An operator's touchscreen stands above a horizontal arm on a packing machine. This part links the two.

Datum: the screen's centre, seen from the front.
- Screen: 186 x 133 mm, about 0.8 kg, with four M4 fixings on a 50 mm square in its back.
- Its cable enters through a 22 mm hole in the back, 64 mm to one side and 30 mm below centre. The plug must stay reachable.
- Arm: a plate on edge, whose front face runs from 147 to 81 mm below centre. It has four M5 threads, 29 mm to each side, at 126 and 104 mm below centre.
- The arm's screws should be reachable with the screen in place.
- An operator may push the screen's top edge with 50 N. It should not feel loose.
- One for each machine, 150 a year.

The screen's back and the arm's front face are parallel, so one flat plate joins them without a bend. It is cut by laser from 6 mm 6061, 80 x 174 mm.

A push of 50 N on the screen's top edge acts 147 mm above the arm. That is 7.4 N m on an 80 x 6 mm section, or 15 MPa, and the plate's bending lets the top edge move about 0.4 mm. The operator will not notice it.

The width covers both screw patterns and ends 13 mm short of the cable's hole, so the plug goes in from behind past the plate's edge.

The four M5 holes lie below the screen's lower edge, where a key reaches them from the front. The screen's own M4 screws go in from the back, above the arm. All eight holes are plain clearance holes, since both neighbours have the threads.

The part in CadQuery (millimetres):

```python
"""Screen plate."""

import cadquery as cq

SCREEN_Z = 304
SCREEN_PLATE_W = 80
SCREEN_PLATE_Z = (168, 342)
SCREEN_PLATE_T = 6
SCREEN_PLATE_SCREWS = [(x, z) for x in (-29, 29) for z in (178, 200)]
VESA = [(u, v) for u in (-25, 25) for v in (-25, 25)]  # VESA 50, M4
CLEARANCE = {3: 3.4, 4: 4.5, 5: 5.5, 6: 6.6, 8: 9, 10: 11}

low, high = SCREEN_PLATE_Z
result = (
    cq.Workplane("XZ")
    .center(0, (low + high) / 2 - SCREEN_Z)
    .rect(SCREEN_PLATE_W, high - low)
    .extrude(-SCREEN_PLATE_T)
    .edges("|Y")
    .fillet(2)
    .faces("<Y")
    .workplane(origin=(0, 0, 0))
    .pushPoints([(x, z - SCREEN_Z) for x, z in SCREEN_PLATE_SCREWS])
    .hole(CLEARANCE[5])
    .pushPoints(VESA)
    .hole(CLEARANCE[4])
)
```
